A welding arm stands on a pedestal made of a floor plate, a top plate and this upright between them.

- The floor plate is 480 mm square and the top plate 380 mm square. Both are horizontal, on one centre line, with 800 mm between their facing sides. The upright is welded to both.
- Four M16 anchor nuts stand on the floor plate on a 300 mm square and need a socket spanner. Keep the upright within 240 mm square.
- An emergency stop tips the arm with 3,800 N m in any direction. Its drive twists the upright with up to 2,400 N m.
- When the arm picks up its load at full reach, the moment changes by 400 N m. The top may then tilt by no more than 0.1 mrad.
- Dry hall with weld spatter; 3,000 a year.

The load comes from any side and includes twist, so I want a closed section that is equally stiff both ways. An open H section would twist far more. A square hollow section also gives straight edges for the fillet welds.

I take 180 × 180 mm with an 8 mm wall and 20 mm outer corners, in S235, which welds without preheating at this thickness. Its second moment is about 25.5 million mm⁴. Tipping along a diagonal is worst, with the corner 119 mm from the middle: 3,800,000 × 119 / 25.5 million = 18 MPa. Twist adds about 5 MPa. Strength is therefore not the issue.

Stiffness sets the size: 400,000 × 800 / (210,000 × 25.5 million) = 0.06 mrad, inside the 0.1 allowed. The side faces stand 60 mm from the anchor centres, which leaves room for the socket.

The piece is sawn square to 800 mm and needs no other work before welding.

CAD program (build123d, mm):

```python
"""Column."""

from build123d import *

PEDESTAL_HEIGHT = 875
FLOOR_T = 40
TOP_T = 35
COLUMN, COLUMN_WALL, COLUMN_R = 180, 8, 20
COLUMN_LENGTH = PEDESTAL_HEIGHT - FLOOR_T - TOP_T

with BuildPart() as column:
    with BuildSketch():
        RectangleRounded(COLUMN, COLUMN, COLUMN_R)
        RectangleRounded(COLUMN - 2 * COLUMN_WALL, COLUMN - 2 * COLUMN_WALL, COLUMN_R - COLUMN_WALL, mode=Mode.SUBTRACT)
    extrude(amount=COLUMN_LENGTH)

result = column.part
```
